- Clamps the outer rings of a ball screw's two thrust bearings in their housing. Datum: screw axis, and the housing's face at x = 0, with +x towards the carriage.
- Bearings: 22 outside, in a 22 bore, end face at x = -1. The pair's width varies a little; no hand fitting is wanted.
- Housing: four M3 threads, 8 deep, on a 33 circle at 30 degrees above and below level.
- A collar 16.5 round turns inside, to x = 2.5; dust should not pass it.
- The cover lies in a channel 44 wide, whose floor is 15 below the axis.
- A stop pad presses in with two 3.2 stems, 3 long, 17 apart, 10.5 below the axis. A crash pushes about 3.3 kN on it.
- Screw thrust 540 N either way.
- 1,200 a year.

The clamp force must go into the rings and not into the housing's face. The spigot is therefore 1.4 long where the rings lie 1.0 deep, and the cover stands 0.4 clear. Small differences in bearing width only change that gap. Four M3 screws at 0.4 N m give about 4 x 667 N = 2.7 kN, five times the thrust.

The spigot is 21.95 across, relieved to 18.5 inside, so it touches only the outer ring. Above it the bore narrows to 17, and the collar runs there with a gap of 0.25 as a seal without friction.

A 39 disc gives room for the screw heads, but would hit the channel floor; two flats 28 apart leave 1 mm. At 3.5 thick it takes the full length of the pad's stems in plain 3.0 holes.

C45 bar is turned with spigot and clamping face in one chucking, so the rings are pressed square. Drilling in a jig, milling and blackening follow.

CAD program (CadQuery, mm):

```python
"""Bearing cover. Its axis is z, towards the carriage, and its x points up; z = 0 is the flange's underside, 0.4 from the housing's face. The spigot presses on the outer rings."""

from math import cos, radians, sin
import cadquery as cq

AXIS_Z = 22
EDGE = 0.5
LEAD_IN = 0.3
M3 = 3
CLEARANCE = {M3: 3.4}
JOURNAL_D = 8
FIXED_BEARING = (JOURNAL_D, 22, 7)  # 708A, a matched and opposed pair
COLLAR_WAY_D = 17
COVER_D, COVER_FLATS, COVER_T = 39, 28, 3.5
FIXED_X, COVER_SPIGOT_PLAY, COVER_RELIEF_D = -1, 0.05, 18.5  # the bearings' face lies in the housing
COVER_GAP = 0.4  # the cover stands clear of the housing, so that its screws clamp the outer rings of any pair of bearings
COVER_CIRCLE = 33
COVER_ANGLE = 30
BUFFER_HOLE_D = 3
BUFFER_Y, BUFFER_Z = 8.5, 11.5
COVER_SPIGOT_L = COVER_GAP - FIXED_X
SIDES = (1, -1)
BUFFERS = [(s * BUFFER_Y, BUFFER_Z) for s in SIDES]


def four_holes(circle, angle):
    """Four places (y, z) on a circle about the screw, at an angle above and below the level."""
    return [(a * circle / 2 * cos(radians(angle)), AXIS_Z + b * circle / 2 * sin(radians(angle))) for a in SIDES for b in SIDES]


COVER_SCREWS = four_holes(COVER_CIRCLE, COVER_ANGLE)

spigot_r = (FIXED_BEARING[1] - COVER_SPIGOT_PLAY) / 2
cover = (
    cq.Workplane("XZ")
    .polyline([
        (COLLAR_WAY_D / 2, 0),
        (COVER_RELIEF_D / 2, 0),
        (COVER_RELIEF_D / 2, -COVER_SPIGOT_L),
        (spigot_r - LEAD_IN, -COVER_SPIGOT_L),
        (spigot_r, LEAD_IN - COVER_SPIGOT_L),
        (spigot_r, 0),
        (COVER_D / 2, 0),
        (COVER_D / 2, COVER_T - EDGE),
        (COVER_D / 2 - EDGE, COVER_T),
        (COLLAR_WAY_D / 2 + EDGE, COVER_T),
        (COLLAR_WAY_D / 2, COVER_T - EDGE),
    ])
    .close()
    .revolve(360, (0, 0), (0, 1))
    .intersect(cq.Workplane("XY").box(COVER_FLATS, 2 * COVER_D, 4 * COVER_T))
    .copyWorkplane(cq.Workplane("XY", origin=(0, 0, COVER_T)))
    .pushPoints([(z - AXIS_Z, y) for y, z in COVER_SCREWS])
    .hole(CLEARANCE[M3])
    .pushPoints([(z - AXIS_Z, y) for y, z in BUFFERS])
    .hole(BUFFER_HOLE_D)
)

result = cover
```
